Design the handle shaft of a hosed-down switch. Distances run along the axis from the mechanism frame's outer face, positive toward the handle.

From the inside out it meets:
- a steel cam, bore 14.2, from -21.4 to -16.4, loose on it and kept on by a 10 mm E-clip
- a bronze bush, bore 14, from -16.2 to -2.2, which turns on it
- the frame, bore 14.2, from -2 to 0
- a driver plate, bore 17.2, from 0.5 to 4.5, to be welded fast
- a sealed wall bush, bore 20, from 24 to 52, with an O-ring 16 x 2 centred at 47
- the handle, two plates with 15.3 mm square holes, from 54 to 63, clamped by an M6 screw and washer

Another part begins at -25.5. The outer end sees hot detergent. A person may force the handle with 250 N, 201 mm from the axis. The yearly need is 3,000.

The handle end is washed, so the shaft is stainless 304. It is turned from bar, with the square milled afterwards.

The diameters fall inward, 19.9, 17 and 13.96, so the driver, bush and cam all slide on from the inner end. The driver stops against the shoulder above its 17 mm seat. A groove near the tip takes the E-clip.

The O-ring's groove is 16.7 across. In a 20 mm bore that leaves 1.65 mm for a 2 mm ring, a squeeze of 17.5 percent.

Forcing the handle gives 250 x 0.201 = 50 N m. The 15 mm square is the weakest section, with 50,000 / (0.208 x 15³) = 71 MPa in shear; the O-ring's groove sees 55. Both are below the shear yield of 304, about 118.

The end stops 0.2 mm below the handle's outer face, so the washer clamps the handle and not the shaft. The M6 thread is 14 deep.

CAD program (CadQuery, mm):

```python
"""Shaft. Along z from its inner end: the tip for cam, bush and frame, the driver's seat, the O-ring's groove and the handle's square.
The frame's outer face, the brief's datum, is at z = 24.8; the places named _X put it at 384."""

import cadquery as cq

FRAME_X = 384
DRIVER_X = 384.5
DRIVER_T = 4
SHAFT_D, SHAFT_PLAY, SHAFT_SEAT, SHAFT_SQUARE = 20, 0.1, 17, 15
TIP_X = 359.2
TIP_D = 14
TIP_PLAY = 0.04
TIP_CLIP = 2
TIP_GROOVE = (10, 1.3)
HUB_T = 5
SEAL_X, SEAL_GROOVE, SHAFT_TAP, CHAMFER = 431, (16.7, 2.7), 14, 0.5
ARM_X = 438
ARM_T = 4
SHAFT_L, SHAFT_STEP, SEAL_Z = ARM_X + ARM_T + HUB_T - 0.2 - TIP_X, DRIVER_X + DRIVER_T - TIP_X, SEAL_X - TIP_X - SEAL_GROOVE[1] / 2
TIP_L = FRAME_X + 0.2 - TIP_X


def turned(points):
    """A piece turned about z, from its (radius, z) profile."""
    return cq.Workplane("XZ").polyline(points).close().revolve(360, (0, 0, 0), (0, 1, 0))


def make_ring(bore, outside, t):
    return cq.Workplane("XY").circle(outside / 2).circle(bore / 2).extrude(t)


r, tip, seat, tapped = (SHAFT_D - SHAFT_PLAY) / 2, (TIP_D - TIP_PLAY) / 2, SHAFT_SEAT / 2, SHAFT_L - SHAFT_TAP
shaft = turned([(0, 0), (tip - 0.2, 0), (tip, 0.2), (tip, TIP_L), (seat, TIP_L), (seat, SHAFT_STEP), (r, SHAFT_STEP), (r, SHAFT_L - CHAMFER), (r - CHAMFER, SHAFT_L),
                (3.5, SHAFT_L), (3, SHAFT_L - 0.5), (3, tapped), (2.5, tapped), (2.5, tapped - 3), (0, tapped - 4.5)])
for z, (groove, wide) in ((TIP_CLIP, TIP_GROOVE), (SEAL_Z, SEAL_GROOVE)):
    shaft = shaft.cut(make_ring(groove, SHAFT_D, wide).translate((0, 0, z)))
around_square = (
    cq.Workplane("XY", origin=(0, 0, ARM_X - TIP_X))
    .circle(SHAFT_D)
    .rect(SHAFT_SQUARE, SHAFT_SQUARE)
    .extrude(ARM_T + HUB_T)
)

result = shaft.cut(around_square)
```
